- Job: a cross frame in a foam fuselage. It stops the battery from sliding forward, holds the front of the battery's tray, and stiffens the shells.
- Datum: centreline, at the underside of the deck that is glued on top. Heights are measured down.
- Grooves in both shells are 2.5 deep and 3.1 wide at the sides, and widen to 4.2 at the seam below. Their floor follows an oval of half width 42.5 and half height 39.7 (exponent 3.3), centred 28 down; for draft, the half height shrinks by 0.026 per mm from the centreline.
- Tray: 3 thick, underside 59 down, with two tabs 10 wide at 16 either side.
- Battery: 1.73 kg, 66 wide, standing on the tray behind the part. It is lifted straight up past its rear face.
- Airspeed sensor: 20 wide and 16 high, glued to the front face, centred 26 down.
- Two signal looms, each under 3 across, pass 37 left of centre at 26 and 32 down.
- A hard landing puts 165 N on the tray; about 40 N comes here.
- Dry inside; 200 a year.

Everything here lies in one plane: a curved edge for the grooves, slots, and a flat face for the battery. Laser-cut 3 mm plywood fits the grooves, glues well to foam and needs no tool.

The outline fills the grooves, 85 wide and 68 high, and ends flat under the deck. Two slots of 10.2 x 3.2 take the tray's tabs. Each tab carries 20 N on 30 mm², under 1 MPa.

Two windows save weight, with 8 of wood left beside them. The lower starts 5 above the tabs' slots, so they keep wood on all sides. Between the windows stays a band 22 high, but at its ends the looms' openings leave only 6 of it above them and 4 below. The battery pushes on the band from behind, and the 16 mm sensor is glued to its front.

The looms pass through an opening 4.5 x 12 at the left edge, beside the battery, so they can't be pinched as it goes in. A matching opening is on the right. The rear face carries nothing and leaves the battery's way up free.

CAD program (FreeCAD, mm):

```python
"""Front former. The pack's front stop; the nose's leads pass beside the pack.

The part's x points left, y up, and z forward from its rear face. Heights count up from the floor under the aircraft; the deck's underside is at 157.
"""

import math
import FreeCAD as App
import Part
from FreeCAD import Vector

SIDES = (1, -1)  # left, right
SEAM_DRAFT = 1.5  # of the fuselage's top and bottom, beside its seam
PLY = 3
TAB_PLAY = 0.2
WING_Z = 160
HULL_ROWS = [
    (-712, 151, 197, 23, 2, 3.6), (-690, 149.5, 198.5, 24.5, 2, 5), (-650, 148.5, 199.5, 26.5, 2.1, 6),
    (-560, 145, 200, 32.5, 2.4, 6), (-470, 136, 196, 38.5, 2.6, 6), (-412, 123, 185, 42, 2.8, 6), (-358, 110, 176, 46, 3, 6),
    (-295, 93, 178, 51, 3, 6), (-235, 85, 180, 53, 3, 6), (20, 85, 180, 53, 3, 6), (110, 84, 178, 52, 3, 6),
    (200, 84, 176, 50, 3.2, 6), (257, 86, 171, 45, 3.3, 6), (300, 91, 163, 38, 2.7, 6), (337, 96, 157, 31, 2.3, 6), (364, 99.5, 153.5, 27, 2, 6)]
OVER_HULL = 240  # a height that clears the whole fuselage
DECK_Z = WING_Z - PLY
GROOVE, FORMER_RING = 2.5, 8
FRONT_FORMER_X = 247
TRAY_Z = 98
TAB_W = 10
TAB_Y = 16
SIGNAL_Y, SIGNAL_Z = 37, (125, 131)  # the leads of airspeed sensor and camera run on the left


def sin(degrees):
    return math.sin(math.radians(degrees))


def cos(degrees):
    return math.cos(math.radians(degrees))


def tan(degrees):
    return math.tan(math.radians(degrees))


def patch(x0, x1, y0, y1, r=0):
    """A plate of the ply's thickness between these edges."""
    plate = Part.makeBox(abs(x1 - x0), abs(y1 - y0), PLY, Vector(min(x0, x1), min(y0, y1), 0))
    if r:
        plate = plate.makeFillet(r, [e for e in plate.Edges if e.BoundBox.ZLength > PLY / 2])
    return plate


def faired(rows, x):
    """The row at x, on curves through the rows that never overshoot them."""
    rates = [[(v - u) / (b[0] - a[0]) for u, v in zip(a, b)] for a, b in zip(rows, rows[1:])]
    slopes = [rates[0], *([2 * p * q / (p + q) if p * q > 0 else 0 for p, q in zip(a, b)] for a, b in zip(rates, rates[1:])), rates[-1]]
    k = min(max(sum(row[0] <= x for row in rows) - 1, 0), len(rows) - 2)
    h = rows[k + 1][0] - rows[k][0]
    t = (x - rows[k][0]) / h
    return [(1 + 2 * t) * (1 - t) ** 2 * a + t * (1 - t) ** 2 * h * p + t * t * (3 - 2 * t) * b + t * t * (t - 1) * h * q
            for a, b, p, q in zip(rows[k], rows[k + 1], slopes[k], slopes[k + 1])]


def hull_points(x, inset=0):
    """The left half of the section at x as (y, z), from top to bottom, inset from the outside. Top and bottom lean away from the seam, for draft."""
    _, low, high, wide, n, _ = faired(HULL_ROWS, x)
    mid, half, wide = (low + high) / 2, (high - low) / 2 - inset, wide - inset
    points = []
    for angle in range(0, 181, 15):
        r = (abs(cos(angle)) ** n + abs(sin(angle)) ** n) ** (-1 / n)
        y = wide * r * sin(angle)
        points.append((y, mid + (half - y * tan(SEAM_DRAFT)) * r * cos(angle)))
    return points


def wall_at(x):
    return faired(HULL_ROWS, x)[5]


def former_outline(x, inset=None):
    """A plate with the section at x as arcs, with y across and z up; by default the outline that lies in the shells' grooves."""
    points = hull_points(x, wall_at(x) - GROOVE if inset is None else inset)
    points += [(-y, z) for y, z in reversed(points[:-1])]
    loop = [Vector(y, z, 0) for y, z in points]
    arcs = [Part.Arc(*loop[k:k + 3]).toShape() for k in range(0, len(loop) - 1, 2)]
    return Part.Face(Part.Wire(arcs)).extrude(Vector(0, 0, PLY))


def tab_slots(z, places):
    """Slots for the tabs of a tray that lies on z."""
    w, h = TAB_W + TAB_PLAY, PLY + TAB_PLAY
    mid = z + PLY / 2
    return [patch(y - w / 2, y + w / 2, mid - h / 2, mid + h / 2) for y in places]


def make_former(x, windows, slots, openings=()):
    """A ring under the deck, with windows between these heights, slots for trays, and other openings."""
    mid = x + PLY / 2
    inside = former_outline(mid, wall_at(mid) - GROOVE + FORMER_RING)
    former = former_outline(mid).cut(patch(-60, 60, DECK_Z, OVER_HULL))
    for z0, z1 in windows:
        former = former.cut(patch(-60, 60, z0, z1).common(inside))
    for z, places in slots:
        for slot in tab_slots(z, places):
            former = former.cut(slot)
    for opening in openings:
        former = former.cut(patch(*opening))
    return former


SIDE_TABS = (-TAB_Y, TAB_Y)

ways = [(s * (SIGNAL_Y - 2.5), s * (SIGNAL_Y + 2), SIGNAL_Z[0] - 3, SIGNAL_Z[1] + 3, 1.5) for s in SIDES]

result = make_former(FRONT_FORMER_X, [(106, 118), (140, 151)], [(TRAY_Z, SIDE_TABS)], openings=ways)
Part.show(result)
```
